Design the folding blade for the anticlockwise rotors of a crop-spraying drone: two blades per rotor lift 69 N together at 2,770 rpm and 135 N at 3,840 rpm, for seconds at a time, in wet air. Each turns on a 9.97 mm steel sleeve 30 mm from the rotor's axis, in a slot 11 mm high that also holds a wave washer, 16 mm across and 0.8 mm high, below the root and a 0.5 mm nylon washer above it; the hub's block stands 15 mm from the pivot, and the blade must swing past square both ways. Neighbouring rotors are 800 mm apart, so the tip must stay within 390 mm of the axis. Yearly need is 1,200 of this hand.

At 1,200 a year a twisted airfoil is best moulded, and PA6-GF30 gives stiffness with toughness. The tip is 368 mm from the axis and the blade is up to 65 mm wide in plan.

At full throttle a 73 g blade, its centre about 160 mm out, pulls 0.073 × 0.16 × 402² = 1.9 kN. The eye is 22 mm across and 9.7 mm thick round a 10.1 bore, so its net section carries 1,900 / 115 = 17 MPa. The local peak at the bore's rim needs a spin test.

The eye runs on at full thickness as a shank and tapers into the airfoil without a step. The inner sections lie level with the eye. The outer ones lie up to 3 mm higher, so the pull bends the neck slightly down, against the lift.

The lift bends it more. At full throttle each blade lifts 67.5 N, some 230 mm beyond the shank, and a stiff blade would put 67.5 × 0.23 = 15.5 N m on the neck. Even a solid section of 21 x 9.7 mm, with a modulus of 329 mm³, would then carry 47 MPa; the grooves and the thinner sections further out raise that. As the blade bends up, its pull takes part of this back. How much is left is not worked out, so the spin test must run at full lift, with blades that have taken up moisture, before any blade flies.

A solid neck this thick would mould with voids. Three drafted grooves core it from below and leave four ribs along the pull. The grooves begin outside the wave washer. The one nearest the trailing edge is cut square to its sloping floor, so its mouth leans toward the pivot. With the same start as the groove nearest the leading edge, it would reach 0.4 mm under the washer's rim; it starts 0.6 mm further out, and its mouth clears the rim by 0.08 mm. All three drain downwards. The outer sections have 2 degrees of extra pitch, which they lose under load.

The part in CadQuery (millimetres):

```python
"""Propeller blade CCW. Its pivot is z."""

import math
import cadquery as cq

WAVE_H = 0.8
HUB_GAP = 11
ROOT_D = 22
ROOT_BORE = 10.1
BLADE_WASHER_T = 0.5  # the nylon washer lies above the root and takes the lift
ROOT_T = HUB_GAP - WAVE_H - BLADE_WASHER_T
SHANK_L, SHANK_W = 13, 21  # the eye runs on as a shank of its own thickness, which tapers into the airfoil with no step
ROOT_GROOVE_W, ROOT_GROOVE_R, ROOT_GROOVE_DRAFT, ROOT_GROOVE_FLOOR, ROOT_GROOVE_END = 2, 0.8, 2, 1.5, 56
ROOT_GROOVES = [((7.3, 5.8), (8, 1.5)), ((9.5, 0), (0, -0.5)), ((7.9, -5.8), (-9, -3))]  # x and y where each begins; y and z of its floor at the end; the last starts further out, as its mouth leans toward the wave washer
BLADE_ROWS = [  # from the pivot: leading and trailing edge, their heights, thickness, edge land, camber; the outer rows have 2 degrees more pitch than they keep under load
    (0, 10, -10, 0, 0, ROOT_T, ROOT_T, 0), (SHANK_L, SHANK_W / 2, -SHANK_W / 2, 0, 0, ROOT_T, ROOT_T, 0), (26, 13, -15, 1.8, -2, 8.4, 6, 0.3),
    (45, 17, -30, 5.5, -7.5, 5.7, 2, 1.8), (80, 20, -43, 7, -14.5, 5.2, 1, 3.6), (120, 21, -44, 7, -13.5, 4.7, 1, 4),
    (190, 19, -35, 6, -8, 3.9, 1, 3.5), (260, 15, -24, 5.2, -3.6, 3, 1, 2.5), (322, 11, -14, 4.4, -0.4, 2.2, 1, 1.4),
    (338, 5, -9, 3.8, 1.3, 1.7, 1, 0.6)]
BLADE_STATIONS = 27


def blade_stations():
    """The blade's rows at even steps, on curves that pass through the given rows and never overshoot them."""
    steps = [b[0] - a[0] for a, b in zip(BLADE_ROWS, BLADE_ROWS[1:])]
    rates = [[(v - u) / h for u, v in zip(a, b)] for a, b, h in zip(BLADE_ROWS, BLADE_ROWS[1:], steps)]
    slopes = [rates[0], *([2 * p * q / (p + q) if p * q > 0 else 0 for p, q in zip(a, b)] for a, b in zip(rates, rates[1:])), rates[-1]]
    for i in range(BLADE_STATIONS):
        x = BLADE_ROWS[-1][0] * i / (BLADE_STATIONS - 1)
        k = max(n for n in range(len(steps)) if BLADE_ROWS[n][0] <= x)
        t, h = (x - BLADE_ROWS[k][0]) / steps[k], steps[k]
        yield [(1 + 2 * t) * (1 - t)**2 * a + t * (1 - t)**2 * h * p + t * t * (3 - 2 * t) * b + t * t * (t - 1) * h * q
               for a, b, p, q in zip(BLADE_ROWS[k], BLADE_ROWS[k + 1], slopes[k], slopes[k + 1])]


def section_curve(row, side):
    """A curve from the leading to the trailing edge: the arched back (1), the hollow face (-1) or the line between them (0)."""
    x, lead, trail, lead_z, trail_z, thick, land, camber = row
    chord = [0, 0.08, 0.2, 0.35, 0.55, 0.78, 1]
    middle = lambda s: lead_z + (trail_z - lead_z) * s + camber * math.sin(math.pi * s**0.9)
    half = lambda s: (land + (thick - land) * math.sin(math.pi * s**0.7)) / 2
    return cq.Edge.makeSpline([cq.Vector(x, lead + (trail - lead) * s, middle(s) + side * half(s)) for s in chord], parameters=chord)


def airfoil(row):
    """One section, with a land at each edge."""
    back, face = section_curve(row, 1), section_curve(row, -1)
    return cq.Wire.assembleEdges([
        back, cq.Edge.makeLine(back.endPoint(), face.endPoint()),
        face, cq.Edge.makeLine(face.startPoint(), back.startPoint())])


def root_groove(start, end):
    """The mould's rib that forms one groove: drafted, with a rounded crest."""
    start, end = cq.Vector(*start, ROOT_GROOVE_FLOOR), cq.Vector(ROOT_GROOVE_END, *end)
    run = end - start
    plane = cq.Plane(origin=(start + end) * 0.5, xDir=run, normal=run.cross(run.cross(cq.Vector(0, 0, 1))))
    return (
        cq.Workplane(plane)
        .slot2D(run.Length + ROOT_GROOVE_W, ROOT_GROOVE_W)
        .extrude(ROOT_T, taper=-ROOT_GROOVE_DRAFT)
        .faces(">Z").edges().fillet(ROOT_GROOVE_R)
    )


blade = cq.Workplane(obj=cq.Solid.makeLoft([airfoil(row) for row in blade_stations()])).cut(
    cq.Workplane("YZ").workplane(offset=SHANK_L).rect(2 * ROOT_D, 2 * ROOT_D).extrude(-ROOT_D)
)

whole = (  # eye and shank
    cq.Workplane("XY").workplane(offset=-ROOT_T / 2)
    .moveTo(0, ROOT_D / 2)
    .threePointArc((-ROOT_D / 2, 0), (0, -ROOT_D / 2))
    .lineTo(SHANK_L, -SHANK_W / 2)
    .lineTo(SHANK_L, SHANK_W / 2)
    .close()
    .moveTo(0, 0).circle(ROOT_BORE / 2)
    .extrude(ROOT_T)
    .union(blade)
)
for groove in ROOT_GROOVES:
    whole = whole.cut(root_groove(*groove))

result = whole
```
